An outdoor robot's wheel needs a centre that joins its rim to its hub, 200 a year. The hub has a 141 mm pilot and a 164 mm flange with five M5 threads on a 153 mm circle, whose button heads are 9.5 mm across; the aluminium rim is a barrel of 250 mm outside and 232 inside that is joined permanently to one face, the tyre is drawn over the edges of both, and the same piece must fit with the barrel pointing either way. It carries 1.74 kN in a bump, 23 mm beside its own middle plane, and 43 N m of drive torque, in rain and mud.

Fitting either way round calls for a flat, symmetrical piece, so I cut it by laser from 4 mm 6061-T6. It is welded to the barrel all round, on the outside, with the seam fused at least 2 mm deep and dressed flush for the tyre. Both stay bare, as 6061 stands rain and mud: the disc lies flat on the barrel's 9 mm wide end, and acid from an anodising bath would stay in that joint and eat it. Nothing needs forming, and no tool has to be paid for.

The bore is 141.3 mm, so the hub's pilot centres the wheel and the screws only clamp. Even if they took the torque alone, it would be 43 / 0.0765 / 5 = 112 N each.

Five windows between radii of 82 and 114 mm take out about 120 g. They start at the edge of the hub's flange, just outside the screw heads, and end inside the barrel's 116 mm, which leaves a full ring under the barrel. The 2 mm between windows and barrel are too narrow for a fillet, so the weld can't go inside. The five spokes between them are over 40 mm wide at their narrowest, in line with the screws, and the windows' corners have 7 mm radii to spread the stress. There are no drain holes near the edge: the barrel's end would cover them, so they would drain nothing and hold mud, and 4 mm holes on a 239 mm circle would leave only 3.5 mm of metal beside the weld.

CAD program (CadQuery, mm):

```python
"""Wheel disc."""

import math
import cadquery as cq

CLEAR = {3: 3.4, 4: 4.5, 5: 5.5, 6: 6.6, 8: 9}
RIM_R = 125
DISC_T, SPOKES, WINDOW_R, WINDOW_ANGLE = 4, 5, (82, 114), 21
HUB_BOLT_R = 76.5
PILOT_R = 70.5


def polar(radius, angle):
    return radius * math.cos(math.radians(angle)), radius * math.sin(math.radians(angle))


def sector(radii, half_angle, height, corner):
    """A part of a ring, about +x."""
    return (
        cq.Workplane("XY")
        .moveTo(*polar(radii[0], -half_angle))
        .lineTo(*polar(radii[1], -half_angle))
        .threePointArc((radii[1], 0), polar(radii[1], half_angle))
        .lineTo(*polar(radii[0], half_angle))
        .threePointArc((radii[0], 0), polar(radii[0], -half_angle))
        .close()
        .extrude(height)
        .edges("|Z")
        .fillet(corner)
    )


disc = cq.Workplane("XY").circle(RIM_R).circle(PILOT_R + 0.15).extrude(-DISC_T)

window = sector(WINDOW_R, WINDOW_ANGLE, -DISC_T, 7)
for k in range(SPOKES):
    disc = disc.cut(window.rotate((0, 0, 0), (0, 0, 1), (180 + 360 * k) / SPOKES))

disc = (
    disc.faces(">Z")
    .workplane(origin=(0, 0, 0))
    .polarArray(HUB_BOLT_R, 0, 360, SPOKES)
    .hole(CLEAR[5])
)

result = disc
```
